Background: an upright spring barrel drives a horizontal music cylinder through a right-angled mesh. The barrel's teeth stand up from its rim like a crown.

Requirements:
- The cylinder turns twice for each turn of the barrel.
- Barrel teeth: 48, brass, on a rim 1 mm wide with a working radius of 14.4 mm. Their tips lie 6.3 mm below the cylinder's axis. The gaps are V-shaped, 60 degrees included, with their points 7.95 mm below the axis.
- The pinion sits on a 3 mm square and fills 3.4 mm between a nut and the next wheel.
- Overwinding can put 560 N mm on the barrel, or 39 N on a tooth.
- Forty a year; oiled.

Twice the speed from 48 teeth means 24, and the working radius of 14.4 mm sets the module at 0.6. Each pinion tooth works twice as often as a barrel tooth, so the pinion is 42CrMo4 against brass. Its blank is turned, the 3.05 mm square broached and the teeth hobbed.

The V-gaps decide the tooth form. Ordinary teeth would reach 7.8 mm, where the gap is only 0.17 mm wide and their tips about 0.25 mm: they would jam. A profile shift of -0.5 modules brings the tips to 7.5 mm, where the gap is 0.52 mm wide and the tips about 0.3 mm. The roots, at 6.15 mm, clear the barrel's tips by 0.15 mm. The pressure angle is 25 degrees.

The teeth run the full 3.4 mm although the rim is only 1 mm wide. One plain hobbed blank then also serves as the spacer between nut and wheel.

The model, in CadQuery:

```python
"""Cylinder pinion."""

import math
import cadquery as cq

STANDING = (True, True, False)
SQUARE = 3
SQUARE_HOLE = SQUARE + 0.05
PINION_TEETH = 24
CROWN_MODULE = 0.6
PINION_ANGLE = 25
PINION_SHIFT = -0.5
PINION_X = -14
WHEEL_X = -10.6
BACKLASH = 0.06


def polar(radius, angle):
    return radius * math.cos(math.radians(angle)), radius * math.sin(math.radians(angle))


def gear_outline(teeth, module, shift=0.0, pressure=20, backlash=BACKLASH, addendum=1.0):
    """Involute teeth, the first on +x."""
    r = teeth * module / 2
    angle = math.radians(pressure)
    base, root, tip = r * math.cos(angle), r - (1.25 - shift) * module, r + (addendum + shift) * module
    half = (math.pi * module / 2 + 2 * shift * module * math.tan(angle) - backlash) / (2 * r) + math.tan(angle) - angle

    def flank(radius, side, k):
        roll = math.acos(min(base / radius, 1))
        return polar(radius, 360 * k / teeth + side * math.degrees(half - math.tan(roll) + roll))

    start = max(root, base)
    middle = (start + tip) / 2
    outline = cq.Workplane("XY").moveTo(*flank(root, -1, 0))
    for k in range(teeth):
        if k > 0:
            outline = outline.lineTo(*flank(root, -1, k))
        if start > root:
            outline = outline.lineTo(*flank(start, -1, k))
        outline = (
            outline.threePointArc(flank(middle, -1, k), flank(tip, -1, k))
            .threePointArc(polar(tip, 360 * k / teeth), flank(tip, 1, k))
            .threePointArc(flank(middle, 1, k), flank(start, 1, k))
        )
        if start > root:
            outline = outline.lineTo(*flank(root, 1, k))
    return outline.close()


pinion = (
    gear_outline(PINION_TEETH, CROWN_MODULE, PINION_SHIFT, PINION_ANGLE)
    .extrude(WHEEL_X - PINION_X)
    .cut(cq.Workplane("XY").box(SQUARE_HOLE, SQUARE_HOLE, WHEEL_X - PINION_X, centered=STANDING))
)

result = pinion
```
